Where cables leave a robot's wrist joint for its tilt motor they need an anchor, or they will wander into moving parts. You design the anchor; a 3.6 mm wide, 1 mm thick cable tie does the holding, pulled to 50 N.

Datum: x along the tilt axis from the wrist's upright axis, height from the tilt axis. The bundle runs along x at height 37.5, about 17 mm inside the bracket's flat side face. That face is yours to mount on, with M3 threads at x -37.5, height 47.5 and x -31, height 51. A case with a round end, R32.5 about the upright axis, swings up close by, so the tie must sit beyond x -32.5. A plastic pod takes over at x -57.5. The bundle is four cables side by side, up to 4 mm thick, from 8 to 21 mm inside the face. They enter a 13 mm hole in the bracket at x -47.5, and a reducer's flange lies below them, up to height 30. The part is visible. We build 400 robots a year, with one in each.

A flat plate with a finger is not enough. The nearest cable runs 8 mm inside such a finger, and a tie can't hold it at that distance: pulled to 50 N, it drags the bundle out against the finger, and so against the edge of the hole at x -47.5. So the plate hangs down from its two screws and ends in a tab, bent inward under the bundle with its upper side at height 35.5, where the cables lie on it. The tab reaches 22 mm inside the face, 1 mm beyond the last cable. The tie goes through a slot in the tab, from x -35 to -39 and from 5 to 7.5 mm inside the face, and round the tab's end. Between the tab and the reducer's flange are 3 mm, of which the tie takes 1. Its head is too thick for that gap, and sits at the tab's end. The tie is put through the slot before the plate is screwed on.

The tab reaches from x -33 to -41, and its near edge is 0.5 mm beyond the swinging case. The tie sits at -37, so its near edge is 2.7 mm beyond the case.

The tie's two strands press the bundle on the tab with 100 N. Between the slot and the tab's end, 14.5 mm apart, that bends the 8 x 2.5 mm tab with at most 100 x 14.5 / 4 = 363 N mm, or about 44 MPa, and with twice that when a tool pulls the tie twice as hard. The weakest place is beside the slot, where 4 mm of the tab's width are left. A hand that pulls the tie's tail up or down at the tab's end with 50 N bends it there with 50 x 17 = 850 N mm, or about 205 MPa. S355 sheet of 2.5 mm takes that without bending, up to about 85 N.

Laser cutting gives the outline, the slot and both 3.4 mm holes in one go. Tumbling rounds the edges for the tie. Then the tab is bent with an inner radius of 2.5 mm, for which the sheet is of the cold-forming grade, S355MC, and black paint follows. The slot begins 2.5 mm from the bend and may be drawn a little out of shape, but the tie is only 1 mm thick and has room in it.

The model, in CadQuery:

```python
"""Tilt stay. x is the brief's, y is the brief's height less 222.5, and z runs outward from the bracket's side face."""

import math
import cadquery as cq

TILT_STAY_SCREWS = [(-37.5, -175), (-31, -171.5)]
WRIST_STAY_T = 2.5
TILT_TAB = (-41, -33, -187, 22)  # its sides in x, its upper side, and its reach inside the face
TIE_SLOT = (-39, -35, 5, 7.5)  # its sides in x, and its edges inside the face

CLEARANCE = {2.5: 2.9, 3: 3.4, 4: 4.5, 5: 5.5, 6: 6.6, 8: 9}

(left, right, top, reach), (x0, x1, near, far) = TILT_TAB, TIE_SLOT
root, inside = top + WRIST_STAY_T, -WRIST_STAY_T  # the bend's centre, in y and z; its inner radius is the sheet's thickness
diagonal = math.sqrt(0.5)

stay = (
    cq.Workplane("XY")
    .polyline([(-43, -173.5), (-29, -165.5), (-25, -173), (right, root), (left, root)])
    .close()
    .extrude(WRIST_STAY_T)
    .edges("|Z")
    .edges("not <Y")
    .fillet(2)
    .faces(">Z")
    .workplane(origin=(0, 0, 0))
    .pushPoints(TILT_STAY_SCREWS)
    .hole(CLEARANCE[3])
)

# The bend, and the tab under the cables with the slot for its tie
tab = (
    cq.Workplane("YZ", origin=(left, 0, 0))
    .moveTo(root, inside + WRIST_STAY_T)
    .threePointArc(
        (root - WRIST_STAY_T * diagonal, inside + WRIST_STAY_T * diagonal),
        (root - WRIST_STAY_T, inside),
    )
    .lineTo(top, -reach)
    .lineTo(top - WRIST_STAY_T, -reach)
    .lineTo(top - WRIST_STAY_T, inside)
    .threePointArc(
        (root - 2 * WRIST_STAY_T * diagonal, inside + 2 * WRIST_STAY_T * diagonal),
        (root, inside + 2 * WRIST_STAY_T),
    )
    .close()
    .extrude(right - left)
    .edges("|Y and <Z")
    .fillet(1)
)
slot = (
    cq.Workplane("XY")
    .box(x1 - x0, 2 * WRIST_STAY_T, far - near)
    .edges("|Y")
    .fillet(0.3)
    .translate(((x0 + x1) / 2, top - WRIST_STAY_T / 2, -(near + far) / 2))
)

result = stay.union(tab.cut(slot))
```
